We need the belly and tail of a robot's hull, 30 a year, joined watertight and for good between two aluminium side walls, 270 mm apart inside.

Datum: middle of the hull, y forward, z up. The hull's rear outline: (-260, -61), (-296, -25), (-296, 25), (-260, 61). A solid nose meets the belly at y 242. The deck lands on the tail's top behind y -242, with M4 at x ±24 and ±72, y -253.

On the belly: a flipper gearbox, four M4 (±17, 213 and 227), 1 kN of shear; a board tray, four M4 (±20, -25 and ±118, 178); a battery tray, two 2.9 mm screws (±110, -105).

In the tail: a central 24 mm camera, 16 mm lamps at x ±24, their bezel on M3 (±36, ±14), an M12 socket at x 65, an M16 switch at x 55 on the upper slope. Stones will hit it.

One folded sheet gives belly, tail and deck lip without a seam between them, so only its edges need welding. I take 5052, which bends and welds well, 3 mm thick. That thickness stands up to stones and gives the bezel's M3 screws six turns of thread, so they need no nuts.

All holes but the lip's are cut in the flat. Four bends of 45° with a 4 mm inside radius then follow the hull's outline, and the sheet ends 18 mm along the top as a lip under the deck.

Camera and lamp holes are 1 mm over size, because the bezel locates those parts. The lip is too thin for the deck's M4 screws, so it has four 5.4 mm holes for self-clinching nuts. These are drilled after folding: their edges lie only 1.4 mm from the bend, which would pull them oval, and the nuts need a round hole to hold. Belly holes are plain clearance holes; their screws come from below with sealing washers.

The part in build123d (millimetres):

```python
"""Hull pan."""

import math
from build123d import *

WHEELBASE = 470
HULL_W = 290
HULL_R = 61  # axle to belly, nose and tail
HULL_FLAT = 25  # half a facet of the eight-sided ends
AXLE_Y = WHEELBASE / 2
PITCH = {2.5: 0.45, 3: 0.5, 4: 0.7, 5: 0.8, 6: 1, 8: 1.25, 12: 1.5, 16: 1.5}  # ISO 261
CLEARANCE = {2.5: 2.9, 3: 3.4, 4: 4.5, 5: 5.5, 6: 6.6, 8: 8.4}  # ISO 273
X, Y, Z = Vector(1, 0, 0), Vector(0, 1, 0), Vector(0, 0, 1)
FEATURES = []  # the machined features of the piece being built, in order


def note(kind, **sizes):
    FEATURES.append(dict(kind=kind, **sizes))


def level(spots, z):
    return [(x, y, z) for x, y in spots]


def both_sides(spots):
    """Half an outline, completed by its mirror image in x."""
    return [*spots, *[(-x, y) for x, y in reversed(spots)]]


def outline(spots, radius=0, plane=Plane.XY):
    """A polygon with rounded corners; a third number in a point is that corner's own radius."""
    flat = [spot[:2] for spot in spots]
    clockwise = sum(a[0] * b[1] - a[1] * b[0] for a, b in zip(flat, flat[1:] + flat[:1])) < 0
    with BuildSketch(plane) as sketch:
        Polygon(*(flat[::-1] if clockwise else flat), align=None)
        for spot in spots:
            if r := spot[2] if len(spot) > 2 else radius:
                fillet(sketch.vertices().sort_by_distance((*spot[:2], 0))[0], r)
    return sketch.sketch


def cutter(profile, points, out):
    """Cuts a round profile of (radius, depth) at each point; out is the normal of the face."""
    edge = [(0, 0, 0), *[(r, 0, -depth) for r, depth in profile]]
    tool = Solid.revolve(Face(Wire.make_polygon(edge)), 360, Axis.Z)
    add([tool.moved(Location(Plane(point, z_dir=out))) for point in points], mode=Mode.SUBTRACT)


def drilled(points, out, d, depth, ream=False, sink=0):
    """Holes through a wall of that depth, countersunk to that diameter."""
    mouth = [(sink / 2, 0), (d / 2, (sink - d) / 2)] if sink else [(d / 2, 0)]
    cutter([*mouth, (d / 2, depth), (0, depth)], points, out)
    note("hole", points=points, out=out, d=d, depth=depth, through=True, ream=ream, **({"sink": sink} if sink else {}))


def clear(points, out, thread, depth):
    drilled(points, out, CLEARANCE[thread], depth)


def tapped(points, out, thread, depth, through=False, sink=0):
    """Tapped holes, countersunk to that diameter; a blind one is drilled two pitches deeper and ends in the drill's point."""
    core, floor = thread - PITCH[thread], depth + 2 * PITCH[thread]
    end = [(0, depth)] if through else [(core / 2, depth), (core / 2, floor), (0, floor + 0.3 * core)]
    mouth = [(sink / 2, 0), (thread / 2, (sink - thread) / 2)] if sink else [(thread / 2, 0)]
    cutter([*mouth, (thread / 2, depth), *end], points, out)
    note("hole", points=points, out=out, d=core, depth=depth if through else floor, through=through, tap=thread, tap_depth=depth, **({"sink": sink} if sink else {}))


WALL = 10
INNER_X, END_Y, FLAT_Y = HULL_W / 2 - WALL, AXLE_Y + HULL_R, AXLE_Y + HULL_FLAT
PAN_T = 3
PAN_BEND = 4
LIP_Y = 242
FLOOR = PAN_T - HULL_R
TAIL_SCREWS = both_sides([(24, -253), (72, -253)])
REAR_LAMP_X = 24
LAMP_D = 16
DRIVING_CAMERA_D = 24
BEZEL_SCREWS = both_sides([(36, -14), (36, 14)])
TAIL_FACET = Plane((0, -(END_Y + FLAT_Y) / 2, (HULL_R + HULL_FLAT) / 2), x_dir=X, z_dir=(0, -1, 1))
SWITCH_X, TAIL_SOCKET_X = 55, 65
BATTERY_Y = -105
BATTERY_SCREWS = [(side * 110, BATTERY_Y) for side in (-1, 1)]
TRAY_MOUNTS = both_sides([(20, -25), (118, 178)])
FLIPPER_FEET = [(along, side * 17) for along in (8, 22) for side in (-1, 1)]  # behind the axle, and across
PAN_LINE = [(LIP_Y, -HULL_R), (-FLAT_Y, -HULL_R), (-END_Y, -HULL_FLAT), (-END_Y, HULL_FLAT), (-FLAT_Y, HULL_R), (-LIP_Y, HULL_R)]

step = PAN_T * math.tan(math.radians(22.5))
inner = [(-FLAT_Y + step, FLOOR), (PAN_T - END_Y, step - HULL_FLAT), (PAN_T - END_Y, HULL_FLAT - step), (-FLAT_Y + step, -FLOOR)]
section = [PAN_LINE[0], *[(*spot, PAN_BEND + PAN_T) for spot in PAN_LINE[1:-1]], PAN_LINE[-1], (-LIP_Y, -FLOOR), *[(*spot, PAN_BEND) for spot in inner[::-1]], (LIP_Y, FLOOR)]
with BuildPart() as pan:
    extrude(outline(section, plane=Plane.YZ), INNER_X, both=True)
    clear(level(TRAY_MOUNTS + [(x, AXLE_Y - along) for along, x in FLIPPER_FEET], -HULL_R), -Z, 4, PAN_T)
    clear(level(BATTERY_SCREWS, -HULL_R), -Z, 3, PAN_T)
    drilled([(0, -END_Y, 0)], -Y, DRIVING_CAMERA_D + 1, PAN_T)
    drilled([(side * REAR_LAMP_X, -END_Y, 0) for side in (-1, 1)], -Y, LAMP_D + 1, PAN_T)
    tapped([(x, -END_Y, z) for x, z in BEZEL_SCREWS], -Y, 3, PAN_T, through=True)
    drilled([(TAIL_SOCKET_X, -END_Y, 0)], -Y, 12.4, PAN_T)
    drilled([tuple(TAIL_FACET.origin + X * SWITCH_X)], TAIL_FACET.z_dir, 16.4, PAN_T)
    drilled(level(TAIL_SCREWS, HULL_R), Z, 5.4, PAN_T)  # for clinch nuts M4

result = pan.part
```
